This part passes the weight at one corner of a welded steel machine cabinet into a levelling foot. Datum: the foot's upright axis.

- The foot has an M16 stud, which screws into this part.
- A 50 mm square frame post stands on it, its axis 70 mm behind and 22 mm to one side of the stud. The same part must serve left and right corners.
- It joins two leg cheeks, 94 mm apart inside and centred on the stud.
- The leg's front sheet has its inner face 60 mm ahead of the stud.
- A 50 mm square frame rail begins 95 mm behind the stud.
- Worst load: 3,300 N upward at the stud, when the machine rocks on two feet with its work over one of them.
- Workshop floor, occasional wet cleaning.
- 800 a year.

The stud stands 45 mm in front of the post's face, so this is a short cantilever with a thread in it. I make it from 16 mm S235 plate, laser cut to 94 x 155 mm, which fills the space between cheeks, front sheet and rail and can be welded to all of them.

At the post's face the moment is 3,300 x 45 = 148,500 N mm. The section modulus is 94 x 16²/6 = 4,011 mm³, so the stress is 37 MPa. An 8 mm plate would reach 148 MPa, which steel also bears, but it would leave the stud only half a diameter of thread. At 16 mm the M16 thread is one diameter long and needs no welded nut.

The hole lies on the centre line, so one plate serves both sides. It is powder coated with the frame.

The model, in FreeCAD:

```python
"""Foot plate. The stud's axis stands at x = 0, y = 65; y runs from the leg's front sheet toward the post, and z = 0 is the underside."""

import FreeCAD as App
import Part
from FreeCAD import Vector

LEG_T = 3
TUBE = 50
LEG_W = 100
TOE_Y = 2
FOOT_Y = 65
FOOT_PLATE_T = 16
POST_Y = 135
HALF_TUBE = TUBE / 2


def block(x, y, z):
    """A box between two values on each axis."""
    return Part.makeBox(x[1] - x[0], y[1] - y[0], z[1] - z[0], Vector(x[0], y[0], z[0]))


def span(size):
    return -size / 2, size / 2


def tapped(spot, m, depth):
    return Part.makeCylinder(m / 2, depth, spot, Vector(0, 0, -1))


plate = block(span(LEG_W - 2 * LEG_T), (TOE_Y + LEG_T, POST_Y + HALF_TUBE), (0, FOOT_PLATE_T))
plate = plate.cut(tapped(Vector(0, FOOT_Y, FOOT_PLATE_T), 16, FOOT_PLATE_T))

result = plate
Part.show(result)
```
